- Job: lead two motor cables, 5.5 and 4.5 mm, from a fixed plate down into a turning well, and hold the start of their coil still. 800 a year.
- Datum: the well's axis and the plate's underside; depths are downwards.
- Plate: 6 mm thick, 4.5 mm holes at (±36, 0), a 25 mm hole on the axis, and a 32 mm cable hole at (20, 28).
- Turning cap: 2 mm sheet at depth 4 to 6, with a 92 mm hole.
- Well: 112 mm across, floor at depth 28. Cap and well swing ±105°.
- Coil: cable centres at depths 22.5 (the thicker) and 17.5, starting at 26 mm radius and 120°. The first 45° must not move.
- A 21 mm oil plug on the well's floor must stay reachable from above.
- The cables must never touch the cap's edge.

Everything here is round about one axis, and cables rub on it for the machine's life. So it is turned from acetal bar, which is slippery and doesn't cut a cable's jacket. The slot and holes are milled afterwards.

From the plate down there are three diameters:
- **Neck, 88 mm:** passes the cap's 92 mm hole with 2 mm all round.
- **Brim, 105 mm and 5 thick:** reaches 6.5 mm under the cap, so the coil can't rise to its edge. It still clears the well's wall by 3.5 mm.
- **Hub, 46.5 mm:** its radius of 23.25 plus half the thicker cable gives the coil's 26 mm.

An 18 mm wide slot brings both cables down through neck and brim. A tie goes through two 3 mm holes at 165° and holds the first 45° of the coil; its head lies in a 14 mm seat. The 25 mm bore leaves the oil plug free. Two M4 screws through the plate hold the guide up.

The model, in build123d:

```python
"""Cable guide. z points up along the well's axis, and the plate's underside is at z = 418."""

import math
from build123d import *

CUT = Mode.SUBTRACT


def polar(r, angle, centre=(0, 0)):
    return (centre[0] + r * math.cos(math.radians(angle)), centre[1] + r * math.sin(math.radians(angle)))


def bolt_circle(d, count, first=0, centre=(0, 0)):
    return [polar(d / 2, first + 360 * k / count, centre) for k in range(count)]


OIL_WAY_D = 25
CAP_HOLE_D = 92
TOWER_TOP = 418
COIL_FROM = 120
COIL_HELD = 45
GUIDE_HUB_D, GUIDE_Z, GUIDE_BRIM_D, GUIDE_BRIM, GUIDE_NECK_D = 46.5, 392.5, 105, (403, 408), CAP_HOLE_D - 4
GUIDE_SLOT, GUIDE_LEDGE, GUIDE_SCREWS = ((-4, 27), (16, 27), 18), 0.5, bolt_circle(72, 2)
COIL_TIE_ANGLE, COIL_TIE_SEAT, COIL_TIE_SEAT_D, COIL_TIE_HOLE_D = COIL_FROM + COIL_HELD, 411, 14, 3
ELBOW_CABLES = ((4, 5.5), (-4, 4.5))
TIE_T = 1


def slot(a, b, width):
    with BuildSketch() as sketch:
        SlotCenterPoint(((a[0] + b[0]) / 2, (a[1] + b[1]) / 2), b, width)
    return sketch.face()


def prism(face, start, end, mode=Mode.ADD, plane=Plane.XY):
    """Extrudes a sketch from start to end along the plane's normal."""
    extrude(plane.offset(start).location * face, end - start, dir=plane.z_dir, mode=mode)


def turned(*profile, at=(0, 0), mode=Mode.ADD):
    """Revolves a half section of (diameter, z) points about an upright axis."""
    section = Face(Wire.make_polygon([(at[0] + d / 2, at[1], z) for d, z in profile]))
    revolve(section, Axis((*at, 0), (0, 0, 1)), mode=mode)


def rods(points, d, start, end, mode=Mode.ADD, plane=Plane.XY):
    with Locations(*[plane.location * Pos(x, y, (start + end) / 2) for x, y in points]):
        Cylinder(d / 2, abs(end - start), mode=mode)


def holes(points, d, start, end, plane=Plane.XY):
    rods(points, d, start, end, CUT, plane)


COIL_TIE_R = (GUIDE_HUB_D / 2 - TIE_T, GUIDE_HUB_D / 2 + ELBOW_CABLES[0][1] + TIE_T)  # the outsides of the tie's two legs
COIL_TIE_HOLES = [polar(r, COIL_TIE_ANGLE) for r in (COIL_TIE_R[0] + TIE_T / 2, COIL_TIE_R[1] - TIE_T / 2)]
COIL_TIE_AT = polar(sum(COIL_TIE_R) / 2, COIL_TIE_ANGLE)

low, high = GUIDE_BRIM
with BuildPart() as part:
    turned((OIL_WAY_D, GUIDE_Z), (GUIDE_HUB_D - 2, GUIDE_Z), (GUIDE_HUB_D, GUIDE_Z + 1), (GUIDE_HUB_D, low), (GUIDE_BRIM_D - 4, low), (GUIDE_BRIM_D, low + 2),
           (GUIDE_BRIM_D, high), (GUIDE_NECK_D, high), (GUIDE_NECK_D, TOWER_TOP), (OIL_WAY_D, TOWER_TOP))
    prism(slot(*GUIDE_SLOT), low - GUIDE_LEDGE, TOWER_TOP, CUT)
    holes([COIL_TIE_AT], COIL_TIE_SEAT_D, COIL_TIE_SEAT, TOWER_TOP)
    holes(COIL_TIE_HOLES, COIL_TIE_HOLE_D, GUIDE_Z, TOWER_TOP)
    holes(GUIDE_SCREWS, 4, low, TOWER_TOP)

result = part.part
```
